This is the front half of a giant grasshopper's head, a soft cover over moving machinery. Datum: the seam with the two cheeks, y forward from it; x from the middle, z from the floor.

It is glued to a 10 mm steel bow in the seam, 550 mm wide and up to z = 1,955, and to an 8 mm bow at z = 1,515 that reaches y = 205. Keep the space inside the bows free down to z = 1,256 as far as y = 115; from there its floor may rise to 1,420 at y = 205. A 5 mm steel bulkhead, its front at y = 60, carries the machinery; its two feet stand on that floor from x = ±125 to ±190.

The antennae pass upward at x = ±218, y = 115, and need slots 100 mm long and 56 mm wide; a 136 mm cloth patch seals each. A sensor looks forward at z = 1,839: dome 66 mm, stem 30 mm. The jaws' steel cores, 8 mm thick, hang from pins at x = ±165, z = 1,275, in the seam; no hand may follow them in. The jaws' foam starts 52 mm below the pins, is up to 184 mm wide and 196 mm deep, and swings 18° inward. The head swings 15° each way in rain and 15 m/s gusts. Twelve a year.

The face must be light, soft to the touch and full of detail, so it is self-skinning foam, moulded in its colour. Twelve a year suit a simple shell mould.

The hollow narrows from 550 mm at the seam to 340 mm in front, so the mould's core pulls out backward. About 70 mm of foam is left before the machinery, enough to hold its shape between the bows. Brow, ridges and mouth grooves are part of the mould. The antenna slots run upward, across the mould's opening, so two slides form them. Round each slot a seat of 138 mm takes the cloth patch.

The sensor's dome sits in a 66 mm recess, and its stem in a 30 mm hole.

Below, each jaw's root has its own hollow, closed above by an 8 mm roof. Only a slot of 72 × 12 mm passes it, shared with the cheek. The steel core can swing there, a hand can't follow, and water drains out.

The model, in build123d:

```python
"""Face. Here y points backward, and the seam lies at y = -585; x and z are the brief's."""

import math
from collections import namedtuple
from functools import cache
from build123d import *

LEVER = 7.94
CRANK = 15.88
GROOVE, GROOVE_DEPTH = 20, 8
HEAD = [
    (1195, 288, -735, -462, 3), (1250, 318, -770, -440, 2.9), (1320, 344, -803, -416, 2.8),
    (1420, 360, -838, -392, 2.7), (1520, 364, -858, -378, 2.6), (1650, 356, -862, -370, 2.6),
    (1760, 336, -850, -364, 2.6), (1850, 305, -826, -362, 2.5), (1930, 246, -782, -368, 2.4),
    (1985, 172, -705, -395, 2.2), (2012, 98, -630, -445, 2), (2023, 30, -565, -505, 2)]
HEAD_SEAM = -585
HEAD_FLOOR = 1256                                       # it roofs the jaw holes, and the feet of the bulkhead back it
HEAD_ROOM = [(-790, 170, 1420, 1830, 150), (-700, 262, HEAD_FLOOR, 1905, 200), (-600, 275, HEAD_FLOOR, 1955, 220),
             (-570, 275, HEAD_FLOOR, 1955, 220), (-490, 235, 1265, 1915, 195)]    # (y, half width, floor, roof, its radius)
HEAD_ROOM_CORNER = 70
BROW, CHEEK_RIM, RIDGE = 42, 34, 26
BROW_LINE = [(205, 1835), (226, 1720), (232, 1600), (208, 1522), (110, 1502)]           # (x, z) on the face
RIDGE_LINE = [(72, 1975), (80, 1860), (80, 1730), (74, 1610)]
CLYPEUS_RIDGE = [(182, 1468), (128, 1436), (86, 1374)]
FACE_GROOVES = [[(-182, 1358), (0, 1354), (182, 1358)], [(0, 1470), (0, 1422), (0, 1374)]]
CLYPEUS_SIDE = [(208, 1488), (203, 1440), (194, 1385)]
LIP_PAD = ((72, -746, 1236), (96, 46, 114), (18, 0, 4))                                 # centre, half axes, turn
JAW_PAD = ((254, -722, 1345), (70, 62, 112), (10, -8, 36))
LIP_RIDGE = ((0, -759, 1232), (24, 42, 108), (18, 0, 0))
CHEEK_LINE = [(-815, 1545), (-770, 1478), (-680, 1410), (-590, 1345), (-520, 1330), (-475, 1400), (-458, 1560),
              (-445, 1730), (-428, 1860), (-430, 1950)]                                 # (y, z) on the side
JAW_RING = [(-660, 1232), (-600, 1236), (-550, 1238), (-500, 1246)]
SENSOR_Z, SENSOR_Y, SENSOR, SENSOR_NECK = 1839, -812, 66, 30
CRANK_BACK = 14
BALL = 14
SPACER = 6
STANDOUT = LEVER / 2 + SPACER + BALL / 2                # from a lever's middle to its rod
ROD_PLANE = CRANK_BACK + CRANK + SPACER + BALL / 2      # from a motor's face to its rod
BULKHEAD_Y = HEAD_SEAM - STANDOUT - ROD_PLANE           # its front face
Block = namedtuple("Block", "height bolts length foot")                 # the antenna shaft's pillow block UCP202
SMALL_BLOCK = Block(30.2, 95, 127, 14)
JAW_X = 165
JAW_Z = 1275
ANTENNA_X, ANTENNA_Y, ANTENNA_Z = 195, BULKHEAD_Y - SMALL_BLOCK.height, 1770
ANTENNA_SPLAY = 10
ANTENNA_LEAN = 10
ANTENNA_SLOT, ANTENNA_SLOT_AT = (100, 56), (218, -700)
BOOT = 136
BOOT_HEIGHT = 144
BOOT_TILT = 30
BOOT_TURN = 32
JAW_HOLE = (156, 116, 110)                              # centre x, half width, half depth
JAW_HOLE_Z, JAW_ROOF, JAW_SLOT = 1185, 8, (72, 12)      # only the steel core passes the roof; its slot drains the head
X = Vector(1, 0, 0)
Y = Vector(0, 1, 0)
FAR = 6000
ALL = (-FAR, FAR)
SIDES = (1, -1)


def oval(plane, station, half, low, high, full, widest=None, halved=False, seam=0):
    """A section square to the plane's normal: half wide along its x, low to high along its y; full 2 is an ellipse."""
    widest = (low + high) / 2 if widest is None else widest
    points = []
    for k in range(seam, seam + (13 if halved else 24)):
        across, up = math.sin(k * math.pi / 12), -math.cos(k * math.pi / 12)
        reach = (abs(across) ** full + abs(up) ** full) ** (-1 / full)
        points.append(plane.from_local_coords((half * across * reach, widest + up * reach * (high - widest if up > 0 else widest - low), station)))
    if halved:
        start = plane.x_dir * (points[1] - points[0]).dot(plane.x_dir)
        return Wire([Edge.make_spline(points, [start, -start], parameters=list(range(13)), scale=False), Edge.make_line(points[-1], points[0])])
    return Wire([Edge.make_spline(points, periodic=True, parameters=list(range(25)))])


def even(rows, count):
    """Rows at even steps, on curves through the given ones that never overshoot them."""
    steps = [math.hypot(b[0] - a[0], max(abs(v - u) for u, v in zip(a[1:4], b[1:4]))) for a, b in zip(rows, rows[1:])]
    rates = [[(v - u) / h for u, v in zip(a, b)] for a, b, h in zip(rows, rows[1:], steps)]
    slopes = [rates[0], *([2 * p * q / (p + q) if p * q > 0 else 0 for p, q in zip(a, b)] for a, b in zip(rates, rates[1:])), rates[-1]]
    out = []
    for i in range(count):
        s, k = i * sum(steps) / (count - 1), 0
        while k < len(steps) - 1 and s > steps[k]:
            s, k = s - steps[k], k + 1
        t, h = s / steps[k], steps[k]
        out.append([(1 + 2 * t) * (1 - t) ** 2 * a + t * (1 - t) ** 2 * h * p + t * t * (3 - 2 * t) * b + t * t * (t - 1) * h * q
                    for a, b, p, q in zip(rows[k], rows[k + 1], slopes[k], slopes[k + 1])])
    return out


def lofted(rows, plane, count=24, **how):
    return Solid.make_loft([oval(plane, *row, **how) for row in even(rows, count)])


def egg(centre, size, turn=(0, 0, 0)):
    """An ellipsoid with these three half axes."""
    a, b, c = size
    stretch = Matrix([[a / 100, 0, 0, 0], [0, b / 100, 0, 0], [0, 0, c / 100, 0], [0, 0, 0, 1]])
    return Location(centre, turn) * Solid.make_sphere(100).rotate(Axis.Z, 97).transform_geometry(stretch)


def skin_point(skin, point, way):
    """Where a ray from far outside, through the point, meets the skin, and the outward normal there."""
    way = Vector(way)
    hit, normal = skin.find_intersection_points(Axis(Vector(point) - way * FAR, way))[0]
    return hit, normal * (-1 if normal.dot(way) > 0 else 1)


def relief(spots, width, heights, round_top=True):
    """A ridge through spots (point, normal) of a skin, so wide there and so high above it; its foot lies under the skin."""
    path, rings, high = Edge.make_spline([p for p, _ in spots], parameters=list(range(len(spots)))), [], max(heights)
    for (point, normal), height in zip(spots, heights):
        side, top = path.tangent_at(point).cross(normal).normalized() * width, point + normal * height
        if round_top:
            a, b = (top - normal * (2 * high) + side * way for way in (0.7, -0.7))
            rings.append(Wire([Edge.make_bezier(a, top + normal * (2 * high), b), Edge.make_line(b, a)]))
        else:
            rings.append(Wire.make_polygon([top - normal * (2 * high) + side, top, top - normal * (2 * high) - side]))
    return Solid.make_loft(rings)


def along(line, steps):
    guide = Edge.make_spline([Vector(p) for p in line])
    return [guide @ (k / steps) for k in range(steps + 1)]


def bead(skin, line, way, width, height):
    """A round ridge along a line seen on the skin; its ends fade out."""
    return relief([skin_point(skin, p, way) for p in line], width, [-2, *[height] * (len(line) - 2), -2])


def groove(skin, line, way, width=GROOVE, depth=GROOVE_DEPTH):
    """A V-groove along a line seen on the skin; its ends fade out."""
    spots = [skin_point(skin, p, way) for p in line]
    return relief([(p, -n) for p, n in spots], width, [-2, *[depth] * (len(line) - 2), -2], False)


def block(x, y, z):
    return Solid.make_box(x[1] - x[0], y[1] - y[0], z[1] - z[0], Plane((x[0], y[0], z[0])))


def bar(start, end, d):
    start, end = Vector(start), Vector(end)
    return Solid.make_cylinder(d / 2, (end - start).length, Plane(start, z_dir=end - start))


def pair(*shapes):
    return [*shapes, *(shape.mirror(Plane.YZ) for shape in shapes)]


def side_view(line):
    return [(0, y, z) for y, z in line]


def front_view(line):
    return [(x, 0, z) for x, z in line]


FROM_LEFT, FROM_FRONT = -X, Y


@cache
def head_loft():
    return lofted([(z, half, -back, -face, full) for z, half, face, back, full in HEAD], Plane((0, 0, 0), (1, 0, 0), (0, 0, 1)).rotated((0, 0, 180)), 26, seam=1)


def arch_outline(y, half, floor, roof, radius, grown=0):
    with BuildSketch(Plane.XZ.offset(-y)) as outline:
        with Locations((0, (floor + roof) / 2)):
            Rectangle(2 * (half + grown), roof - floor + 2 * grown)
        fillet(outline.vertices().group_by(Axis.Y)[-1], radius + grown)
        fillet(outline.vertices().group_by(Axis.Y)[0], HEAD_ROOM_CORNER + grown)
    return outline.sketch.face().outer_wire()


@cache
def head_room(grown=0):
    return Solid.make_loft([arch_outline(*row, grown) for row in HEAD_ROOM], ruled=True)


def jaw_holes():
    """They are roofed, so that no hand reaches the jaws' drive."""
    with BuildPart() as holes:
        with BuildSketch(Plane.XY.offset(JAW_HOLE_Z)):
            with Locations((JAW_HOLE[0], HEAD_SEAM), (-JAW_HOLE[0], HEAD_SEAM)):
                Ellipse(*JAW_HOLE[1:], rotation=0)
        extrude(amount=HEAD_FLOOR - JAW_ROOF - JAW_HOLE_Z)
        with BuildSketch(Plane.XY.offset(JAW_HOLE_Z)):
            with Locations(*((side * JAW_X, HEAD_SEAM) for side in SIDES)):
                SlotOverall(*JAW_SLOT)
        extrude(amount=JAW_Z - JAW_HOLE_Z)
    return holes.solids()


def antenna_place(side):
    return Pos(side * ANTENNA_X, ANTENNA_Y, ANTENNA_Z) * Rot(ANTENNA_LEAN, side * ANTENNA_SPLAY, 0)


def boot_plane(side):
    """The skin round an antenna, which leans from its normal toward +x."""
    turned_out = Rot(0, 0, 90 + side * (90 - BOOT_TURN)) * Rot(0, -BOOT_TILT, 0)
    return Plane(antenna_place(side) * Pos(0, 0, BOOT_HEIGHT) * turned_out)


def boot_seat(side):
    """It leaves the cloth patch free, and with it the antenna's whole stroke."""
    return Solid.make_cone(BOOT / 2 + 1, BOOT / 2 + 13, 60, boot_plane(side))


def antenna_slots():
    with BuildPart() as slots:
        with BuildSketch(Plane.XY.offset(ANTENNA_Z)):
            with Locations(*((side * ANTENNA_SLOT_AT[0], ANTENNA_SLOT_AT[1]) for side in SIDES)):
                SlotOverall(*ANTENNA_SLOT, rotation=90)
        extrude(amount=400)
    return list(slots.solids())


@cache
def head_shell():
    skin = head_loft()
    brow = [*BROW_LINE, (0, BROW_LINE[-1][1] - 5), *((-x, z) for x, z in reversed(BROW_LINE))]
    with BuildPart() as head:
        add(skin)
        add([groove(skin, along(front_view(line), 6), FROM_FRONT) for line in FACE_GROOVES], mode=Mode.SUBTRACT)
        add(pair(groove(skin, along(side_view(JAW_RING), 8), FROM_LEFT), groove(skin, along(front_view(CLYPEUS_SIDE), 6), FROM_FRONT, 14, 6)), mode=Mode.SUBTRACT)
        for pad in (LIP_PAD, JAW_PAD):
            for side in pair(egg(*pad)):
                add(side)
        add(egg(*LIP_RIDGE))
        add(bead(skin, along(front_view(brow), 24), FROM_FRONT, BROW, 15))
        add(pair(bead(skin, along(side_view(CHEEK_LINE), 20), FROM_LEFT, CHEEK_RIM, 12)))
        add(pair(*(bead(skin, along(front_view(line), 6), FROM_FRONT, RIDGE, 8) for line in (RIDGE_LINE, CLYPEUS_RIDGE))))
        add(head_room(), mode=Mode.SUBTRACT)
        add(jaw_holes(), mode=Mode.SUBTRACT)
    return head.part


def sensor_seat():
    return [bar((0, -FAR, SENSOR_Z), (0, SENSOR_Y, SENSOR_Z), SENSOR), bar((0, SENSOR_Y, SENSOR_Z), (0, -700, SENSOR_Z), SENSOR_NECK)]


with BuildPart() as face:
    add(head_shell() & block(ALL, (-FAR, HEAD_SEAM), ALL))
    add([boot_seat(side) for side in SIDES], mode=Mode.SUBTRACT)
    add(antenna_slots() + sensor_seat(), mode=Mode.SUBTRACT)

result = face.part
```
